Under each drone rotor a 68 mm disc throws out spray at 16,000 rpm, and this part hangs its motor from the pod and brings in the liquid: 20,000 a year, washed by pesticide. From the centre of the pod's underside, x outboard, three screws come down at radius 20, at 0°, 120° and 240°; the motor, 28 mm across and 41 mm tall, sheds about 30 W and stands on a face 44 mm down, with a 9 mm boss and M3 screws at y ±8. The disc's top is 57 mm down. A hose, 8 mm outside and 5 mm inside, arrives at x −24 with 1.8 l/min for a welded-on ring channel below, radii 11.3 to 18.5 mm with a lobe to that hose, and torque is at most 0.1 N·m.

The motor's heat decides the shape. A closed can would trap it, so the 34 mm body is opened by three 90° windows, leaving three posts in line with the screws. The windows reach down to the floor, so the rotor's wash reaches the motor and water runs out over the cover: behind a sill of only 3 mm it would stand 3 mm deep round the motor's foot, about 0.2 ml with pesticide in it. The posts stand free on the cover, with edges and roots rounded to 0.5 mm.

Glass-filled nylon keeps the posts stiff and holds screws that cut their own thread. At 20,000 a year one moulding replaces a bracket, a cover and a hose fitting.

The floor widens to a 70 mm cover, 2 mm thick, which shields the 68 mm disc. A nipple stands on it at x −24: 12 mm long, barbed to 6.4 mm for the 5 mm hose, with a 3.2 mm bore. At 1.8 l/min the liquid moves through it at 3.7 m/s. Beneath, a raised pad 0.8 mm high locates the ring channel for welding. The bore leaves 0.8 mm round the motor. The mould parts at the cover and needs slides only beside the barb.

CAD program (CadQuery, mm):

```python
"""Atomizer housing. The origin lies 60 mm above the centre of the pod's underside, with x outboard and z up."""

import math
import cadquery as cq

SHELL = 2
COVE, BOSS_COVE, ROOT_COVE = SHELL / 2, 0.8, 0.5  # inside corners of mouldings: between walls, beside a boss and at its root
POD_LOWER = [(66, 0), (65, -22), (32, -60)]
POD_FLOOR = POD_LOWER[-1][1]
HOSE_BORE = 5
FEED_X = -24
ATOMIZER_SCREW_R, ATOMIZER_SCREW_ANGLES = 20, (0, 120, 240)
ATOMIZER_D, ATOMIZER_FLOOR, ATOMIZER_COVER_D = 34, -104, 70
ATOMIZER_VENT = 90  # angle of the openings between the posts, which reach the floor: the rotor's wash cools the motor, and water runs out
NIPPLE_D, NIPPLE_BORE, NIPPLE_L, BARB_D, BARB_CONE = HOSE_BORE + 0.4, 3.2, 12, HOSE_BORE + 1.4, 4
FEED_RING = (11.3, 18.5)
FEED_WALL = 1.5
SPIN_MOTOR_D = 28
SPIN_BOSS = 9
SPIN_SCREWS = [(0, -8), (0, 8)]


def polar(r, angle):
    return r * math.cos(math.radians(angle)), r * math.sin(math.radians(angle))


def lean(height, angle):
    return abs(height) * math.tan(math.radians(angle))


def posts(points, d, z0, z1, angle=0):
    """Round bosses of diameter d at z0, which widen toward z1 by the draft angle."""
    height = abs(z1 - z0)
    if angle:
        radii = (d / 2, d / 2 + lean(height, angle))[::1 if z1 > z0 else -1]
        post = cq.Solid.makeCone(*radii, height)
    else:
        post = cq.Solid.makeCylinder(d / 2, height)
    return (
        cq.Workplane("XY", origin=(0, 0, min(z0, z1)))
        .pushPoints(points)
        .eachpoint(lambda loc: post.moved(loc), True)
    )


ATOMIZER_SCREWS = [polar(ATOMIZER_SCREW_R, angle) for angle in ATOMIZER_SCREW_ANGLES]
COVER_UNDER = ATOMIZER_FLOOR - SHELL


def nipple(root, tip):
    """The outside of a barbed hose nipple, as radii and heights."""
    return [(NIPPLE_D / 2, root), (NIPPLE_D / 2, tip - BARB_CONE), (BARB_D / 2, tip - BARB_CONE), (HOSE_BORE / 2, tip)]


def feed_ring(sink, z, height):
    """A ring round the hub, with a lobe under the hose."""
    inner, outer = FEED_RING
    width = 9 - 2 * sink
    return (
        cq.Workplane("XY", origin=(0, 0, z))
        .circle(outer - sink)
        .extrude(height)
        .moveTo(FEED_X / 2, 0)
        .slot2D(abs(FEED_X) + width, width)
        .extrude(height)
        .edges("|Z")
        .filter(lambda e: -outer < e.Center().x < 0)
        .fillet(COVE + sink)
        .moveTo(0, 0)
        .circle(inner + sink)
        .cutThruAll()
    )


def vent_plan(sink):
    """A rounded triangle that opens outward from the axis, with every side moved inward."""
    half = math.radians(ATOMIZER_VENT / 2)
    apex = sink / math.sin(half)
    end = ATOMIZER_D * math.cos(half) - sink
    width = (end - apex) * math.tan(half)
    return cq.Sketch().polygon([(apex, 0), (end, -width), (end, width), (apex, 0)]).vertices().fillet(3)


def upright(edge):
    """Whether an edge runs the height of the posts."""
    return edge.BoundingBox().zlen > 40


def off_post(edge):
    """The angle about z between an edge and the middle of the nearest post."""
    c = edge.Center()
    return abs((math.degrees(math.atan2(c.y, c.x)) + 60) % 120 - 60)


tip = ATOMIZER_FLOOR + NIPPLE_L
inlet = (
    cq.Workplane("XZ", origin=(FEED_X, 0, 0))
    .polyline([(0, ATOMIZER_FLOOR), *nipple(ATOMIZER_FLOOR, tip), (0, tip)])
    .close()
    .revolve(360, (0, 0), (0, 1))
)

vent_height = ATOMIZER_FLOOR - POD_FLOOR
vent = (
    cq.Workplane("XY", origin=(0, 0, POD_FLOOR))
    .placeSketch(vent_plan(0), vent_plan(lean(vent_height, 0.6)).moved(cq.Location(cq.Vector(0, 0, vent_height))))
    .loft(ruled=True)
)

housing = posts([(0, 0)], ATOMIZER_D, POD_FLOOR, ATOMIZER_FLOOR, 0.6)
housing = housing.union(posts(ATOMIZER_SCREWS, 6.4, POD_FLOOR, ATOMIZER_FLOOR, 0.6))
housing = (
    housing.edges()
    .filter(lambda e: upright(e) and math.hypot(e.Center().x, e.Center().y) < 18)
    .fillet(BOSS_COVE)
)
for angle in (180, 300, 60):
    housing = housing.cut(vent.rotate((0, 0, 0), (0, 0, 1), angle))
housing = housing.cut(posts([(0, 0)], SPIN_MOTOR_D + 1.6, ATOMIZER_FLOOR, POD_FLOOR, 0.6))
# the posts' edges, so that the cove at their roots runs all round
housing = housing.edges().filter(lambda e: upright(e) and off_post(e) > 14).fillet(ROOT_COVE)

housing = housing.union(posts([(0, 0)], ATOMIZER_COVER_D, COVER_UNDER, ATOMIZER_FLOOR, -5)).union(inlet)
housing = housing.edges(
    cq.selectors.BoxSelector((-30, -30, ATOMIZER_FLOOR - 0.5), (30, 30, ATOMIZER_FLOOR + 0.5), boundingbox=True)
).fillet(ROOT_COVE)

housing = (
    housing.union(feed_ring(FEED_WALL + 0.05, COVER_UNDER, -0.8))  # locates the feed ring for welding
    .cut(posts(ATOMIZER_SCREWS, 2.4, POD_FLOOR, POD_FLOOR - 14, -0.5))
    .cut(posts(ATOMIZER_SCREWS, 2.8, POD_FLOOR - 16, COVER_UNDER, 0.6))
    .cut(posts([(FEED_X, 0)], NIPPLE_BORE, tip, COVER_UNDER - 1, 0.5))
    .cut(posts(SPIN_SCREWS, 3.4, COVER_UNDER, ATOMIZER_FLOOR))
    .cut(posts([(0, 0)], SPIN_BOSS + 0.2, COVER_UNDER, ATOMIZER_FLOOR))
)

result = housing
```
